This beam squeezes the lower yoke of an indoor 1000 kVA transformer from the rear and carries half the weight of its three coils; 300 a year are needed. In mm from mid-length (x), the yoke's axis (z) and the inner face (d), it meets M16 rods at x ±665, z ±35; 20 mm tie pins at x 0 and ±525, z 0, each pulling up with 15 kN, with M12 earth bonds 40 above; M12 posts under z −70 at x ±410, d 30, which may pull down with 7 kN in lifting; and coil blocks on z 70, each on a 10 mm pin at d 32, 130 either side of each tie pin; besides the coils' weight, the screws that press the coils down put up to 4.3 kN on each block. It also carries band lugs, an earth stud, a cable bridge, fan brackets (M8 at x ±575, z ±30) and a supply box reaching x −800 (M4 at x −766, z ±18 and x −782, z −38).

Rods and tie pins need an upright face, while posts and coil blocks need level ones 140 mm apart. A 140 x 55 x 8 channel of S235 has all three, and its open side leaves room for nuts and spanners. It is sawn, drilled, tapped and painted.

- Length 1610 mm: each end lies 805 mm from the middle, just past the supply box.
- Web 8 mm: a tie pin bears on it with 15,000/(20 x 8) = 94 MPa, and an M8 screw finds six turns of thread.
- Holes: 20.5 mm for the tie pins, 17.5 mm for the rods, 13.5 mm for posts and earth bonds, and 10 mm for the blocks' pins.

The weak spot is the lower flange. If the posts alone hold up the core in lifting, 7 kN acts 22 mm from the web. Over some 60 mm of flange that is 7000 x 22/640 = 240 MPa, which is yield, so it must be tested.

Four 12 mm holes in the lower flange and two of 11 mm at one end complete the drilling.

The part in build123d (millimetres):

```python
"""Lower rear clamp."""

import math
from collections import namedtuple
from build123d import *

REAR = 1
PITCH = 525
PHASE_X = (-PITCH, 0, PITCH)  # phases C, B, A
CLEAR = {4: 4.5, 8: 9, 10: 11, 12: 13.5, 16: 17.5}
CHANNEL_H, CHANNEL_B, CHANNEL_T = 140, 55, 8
FOOT_X = 410
POST_Y = 185
CLAMP_L = 1610
WEB_Y = 155  # from the middle of the yoke to the clamp's back; POST_Y and PRESS_Y also start at that middle
ROD_X = 665
ROD_Z = 35
LOWER_RODS = [(s * ROD_X, z) for s in (-1, 1) for z in (ROD_Z, -ROD_Z)]
FAN_HOLE_D, FAN_HOLE_PITCH = 12, 180
END_HOLE_D, END_HOLE_X = 11, 790
LOWER_END_HOLES = (40, -20)
TIE_BOND_Z = 40  # M12 earth bond, above each tie pin
TIE_PIN_HOLE = 20.5
COIL_ARC_Y = 70
BLOCK_ANGLE = 42
PRESS_R = 175
PRESS_X = PRESS_R * math.cos(math.radians(BLOCK_ANGLE))
PRESS_Y = COIL_ARC_Y + PRESS_R * math.sin(math.radians(BLOCK_ANGLE))
PRESS_XS = [x + s * PRESS_X for x in PHASE_X for s in (-1, 1)]
BLOCK_PIN_D = 10
BOX_X = -760
STRIP_X = -6
STRIP_EAR_HOLE = 6
STRIP_PITCH = 8
SENSOR_WAYS = 9
FAN_WAYS = 3
STRIP_HOLES = {ways: [(STRIP_X, s * (ways * STRIP_PITCH / 2 + STRIP_EAR_HOLE)) for s in (-1, 1)] for ways in (SENSOR_WAYS, FAN_WAYS)}
BOND_HOLE = (-22, 38)
SENSOR_BOX_HOLES, FAN_BOX_HOLES = ([*STRIP_HOLES[ways], BOND_HOLE] for ways in (SENSOR_WAYS, FAN_WAYS))
FAN_L = 1090
FAN_BOLT_AT = 30
FAN_BOLT_PITCH = 60


def channel_section(side):
    """The back lies on x = 0, and the flanges point to that side."""
    with BuildSketch() as section:
        with Locations((side * CHANNEL_B / 2, 0)):
            Rectangle(CHANNEL_B, CHANNEL_H)
        with Locations((side * (CHANNEL_B / 2 + CHANNEL_T), 0)):
            Rectangle(CHANNEL_B, CHANNEL_H - 2 * CHANNEL_T, mode=Mode.SUBTRACT)
    return section.sketch


Drilled = namedtuple("Drilled", "x across d tapped", defaults=[False])


def lower_clamp_holes(web=()):
    rods = [Drilled(x, z, CLEAR[16]) for x, z in LOWER_RODS]
    tie_pins = [Drilled(x, 0, TIE_PIN_HOLE) for x in PHASE_X]
    posts = [Drilled(s * FOOT_X, POST_Y, CLEAR[12]) for s in (-1, 1)]
    fans = [Drilled(s * FOOT_X + t * FAN_HOLE_PITCH / 2, POST_Y, FAN_HOLE_D) for s in (-1, 1) for t in (-1, 1)]
    return [*rods, *tie_pins, *web], posts + fans, [Drilled(x, PRESS_Y, BLOCK_PIN_D) for x in PRESS_XS]


FAN_BRACKET_HOLES = [(a * (FAN_L / 2 + FAN_BOLT_AT), b * FAN_BOLT_PITCH / 2) for a in (-1, 1) for b in (-1, 1)]
LOWER_REAR_HOLES = lower_clamp_holes(web=[Drilled(END_HOLE_X, z, END_HOLE_D) for z in LOWER_END_HOLES]
                                     + [Drilled(x, TIE_BOND_Z, CLEAR[12]) for x in PHASE_X]
                                     + [Drilled(x, z, 8, tapped=True) for x, z in FAN_BRACKET_HOLES]
                                     + [Drilled(BOX_X + x, -y, 4, tapped=True) for x, y in FAN_BOX_HOLES])


def clamp(side, web, lower_flange, upper_flange):
    """A clamp with its back on y = 0."""
    with BuildPart() as channel:
        with BuildSketch(Plane.YZ):
            add(channel_section(side))
        extrude(amount=CLAMP_L / 2, both=True)
        with BuildSketch(Plane.XZ):
            for hole in web:
                with Locations((hole.x, hole.across)):
                    Circle(hole.d / 2)
        extrude(amount=CHANNEL_T, both=True, mode=Mode.SUBTRACT)
        for way, holes in ((-1, lower_flange), (1, upper_flange)):
            if holes:
                with BuildSketch():
                    for hole in holes:
                        with Locations((hole.x, side * (hole.across - WEB_Y))):
                            Circle(hole.d / 2)
                extrude(amount=way * CHANNEL_H / 2, mode=Mode.SUBTRACT)
    return channel.part


result = clamp(REAR, *LOWER_REAR_HOLES)
```
